- Link between a collector's clamp and its contact arm: it swings sideways, and the arm lifts on it.
- Datum: the lift pin's axis, pin 5 mm; x outward, y up.
- Clamp: upright 8 mm bolt at x = −19, between flat faces at y = −20 and 8.5, the upper one ending at x = −13. Its web's face is at x = −27, with a groove 5.5 high centred on y = −1.5, floor at x = −31. Swing must stop at 11.5° each way.
- Arm: two cheeks, 12.6 apart inside, 19.5 outside, with 9 mm radius eyes. Upper edge through (20.5, −5) and (43.5, −14.5), lower edge to (12, −23). It must stop at 13° up and 11° down.
- Spring: 10.5 across, hooked on a 3 × 18 pin at (38.5, 6), running toward (13, −37); up to 67 N.
- Head 146 from the bolt: 50 N sideways, 100 N up or down.
- Indoors; 20,000 a year.

Two pivots, four stops and a spring anchor in one piece point to moulding, and PA6-GF30 also insulates the arm from the clamp. The king bore is reamed parallel to 8.1 mm over 27.8 mm. Its 0.1 mm of play lets the head droop only 0.1 × 146 / 27.8 = 0.5 mm.

The body is 16 mm wide, cut back to a 12 mm tongue where the arm's cheeks lie. The edges of these recesses stop the arm's rise and fall. The lower edge has at most 12 mm of lever, so a 100 N push puts at least 1 kN on it; that needs a test.

A rib on the back runs in the clamp's groove. Its angled wings land flat on the groove's floor: 50 N × 146 mm over about 11 mm is 660 N, or some 45 MPa.

A 7.8 mm slot from below cores the inside. The nose widens to 18 mm round the spring's hook and its pin.

The model, in build123d:

```python
"""Swivel block, drawn from the lift pin's axis.

SEAT, GROOVE_FLOOR, KING_X and LIFT are measured from the centre of the bar that the clamp grips.
"""

from math import acos, cos, degrees, radians, tan
from build123d import *

DRAFT, CORE_DRAFT = 1, 0.6
PLAY, SNUG = 0.15, 0.1  # of a pin in a moulded hole that turns on it, and in its seat or a reamed bore
UP = (Align.CENTER, Align.CENTER, Align.MIN)
SEAT = 12.5
GROOVE_FLOOR = 4
KING_X = 16
KING_D = 8
KING_HOLE = KING_D + SNUG
LIFT = Vector(35, 32.5)
LIFT_D = 5
RISE, FALL, SWING = 13, 11, 11.5  # from its working height, as drawn, the shoe goes 28 up, 25 down and 29 to each side
BLOCK_W, TONGUE_W, NOSE_W, SLOT_W = 16, 12, 18, 7.8
BLOCK_H, BLOCK_BACK, RIB_Y, RIB_H, RIB_REACH = 27.8, 7.5, -1.5, 4.5, 11
RIB_W, RIB_LAND = 30, 3.5
NOTCH_X, NOTCH_W, NOTCH_TOP, FOOT_END = -12, 3.5, -14, -4
NOSE, NOSE_R, NOSE_STEP, NOSE_END = Vector(38.5, 6), 5, 30, 43
EYE_R, KNEE, THROAT = 9, Vector(20.5, -5), Vector(12, -23)
CROOK = Vector(43.5, -14.5)
EDGE_R = 0.8
ANCHOR_D = 3
SPRING_D = 10.5
AXIS_X, BLOCK_UNDER = KING_X - LIFT.X, SEAT - LIFT.Y


def tangent(point, radius, side, centre=Vector()):
    """Where a line from the point touches the circle."""
    way = Vector(point) - centre
    return centre + way.normalized().rotate(Axis.Z, side * degrees(acos(radius / way.length))) * radius


def outline(*points, mode=Mode.ADD):
    """A sketch polygon through points given anticlockwise."""
    return Polygon(*[tuple(p)[:2] for p in points], align=None, mode=mode)


def span(x0, x1, y0, y1, mode=Mode.ADD):
    return outline((x0, y0), (x1, y0), (x1, y1), (x0, y1), mode=mode)


def level(y, x=0):
    """A level sketch plane in a piece that is drawn from the side; its normal points up."""
    return Plane((x, y, 0), x_dir=(1, 0, 0), z_dir=(0, 1, 0))


def block_hollow():
    """The room for the spring in the nose, the slot that cores the block from below, and the bore's core"""
    with BuildPart() as hollow:
        with BuildSketch(level(BLOCK_UNDER - 1)):
            span(KNEE.X, 50, -SPRING_D / 2 - 0.7, SPRING_D / 2 + 0.7)
        extrude(amount=35, taper=CORE_DRAFT)
        with BuildSketch():
            outline((26.5, -25), (55, -25), (55, 16), (36.5, 16), (26.5, -2))
        extrude(amount=BLOCK_W, both=True, mode=Mode.INTERSECT)
        with BuildSketch(level(BLOCK_UNDER - 1)):
            span(AXIS_X + KING_D / 2 + 2.5, NOSE.X, -SLOT_W / 2, SLOT_W / 2)
        slot = extrude(amount=BLOCK_H - 1.5, taper=CORE_DRAFT, mode=Mode.PRIVATE).solid()
        add(slot.fillet(EDGE_R, slot.edges().filter_by_position(Axis.Y, BLOCK_UNDER, EYE_R)))
        with Locations(level(BLOCK_UNDER - 1, AXIS_X)):
            Cone(KING_D / 2 - 0.1, KING_D / 2 - 0.4, BLOCK_H + 2, align=UP)
    return hollow.part


def moulded_block():
    back, top, foot = AXIS_X - BLOCK_BACK, BLOCK_UNDER + BLOCK_H, BLOCK_UNDER + 1
    jaw = KNEE + (0, 1)
    chin = tangent(jaw, NOSE_R, 1, NOSE)
    lands = [(AXIS_X - (KING_X - GROOVE_FLOOR) / cos(radians(SWING)) + z * tan(radians(SWING)), z) for z in (RIB_W / 2, RIB_W / 2 - RIB_LAND)]
    with BuildPart() as rib:  # its wings land flat on the floor of the clamp's groove and end the swing
        with BuildSketch():
            span(AXIS_X - RIB_REACH - 1, AXIS_X + 1, RIB_Y - RIB_H / 2, RIB_Y + RIB_H / 2)
        extrude(amount=RIB_W, taper=DRAFT)
        with BuildSketch(Plane.XZ):
            outline((AXIS_X - RIB_REACH, 0), (AXIS_X, 0), (AXIS_X, BLOCK_W / 2 - 1), (AXIS_X - RIB_H, RIB_W / 2), *lands,
                    (AXIS_X - RIB_REACH, 1.5))
        extrude(amount=BLOCK_H, both=True, mode=Mode.INTERSECT)
    with BuildPart() as block:
        with BuildSketch():
            outline((back, BLOCK_UNDER), (NOTCH_X, BLOCK_UNDER), (NOTCH_X, foot), (FOOT_END, foot), (FOOT_END + 5.5, NOTCH_TOP),
                    jaw, chin, (NOSE.X, EYE_R), (-EYE_R, EYE_R), (-EYE_R, top), (back, top))
            span(NOTCH_X, NOTCH_X + NOTCH_W, BLOCK_UNDER, NOTCH_TOP, Mode.SUBTRACT)
        extrude(amount=BLOCK_W / 2, taper=DRAFT)
        fillet(block.edges().group_by(Axis.Z)[-1].sort_by(Axis.X)[0], 7)
        add(rib.part)
        with BuildSketch():  # the nose widens round the spring's hook
            outline(jaw, chin, (NOSE.X, EYE_R), (jaw.X, EYE_R))
            with Locations(NOSE):
                Circle(NOSE_R)
            span(NOSE_STEP, NOSE_END, -20, 20, Mode.INTERSECT)
        extrude(amount=NOSE_W / 2, taper=DRAFT)
        with BuildSketch(Plane.XY.offset(TONGUE_W / 2)):  # recess for the arm's cheek: its edges stop rise and fall
            Circle(EYE_R + 0.5)
            outline(*[p.rotate(Axis.Z, -FALL) for p in (tangent(THROAT, EYE_R, -1), THROAT)],
                    *[p.rotate(Axis.Z, RISE) for p in (CROOK, KNEE, tangent(KNEE, EYE_R, 1))])
        extrude(amount=NOSE_W, mode=Mode.SUBTRACT)
        mirror(about=Plane.XY)
        add(block_hollow(), mode=Mode.SUBTRACT)
        Hole((LIFT_D + PLAY) / 2)
        with Locations(NOSE):
            Hole(ANCHOR_D / 2)
    return block.part


with BuildPart() as block:
    add(moulded_block())
    with Locations(level(0, AXIS_X)):  # reamed parallel, so that the arm doesn't droop
        Hole(KING_HOLE / 2)

result = block.part
```
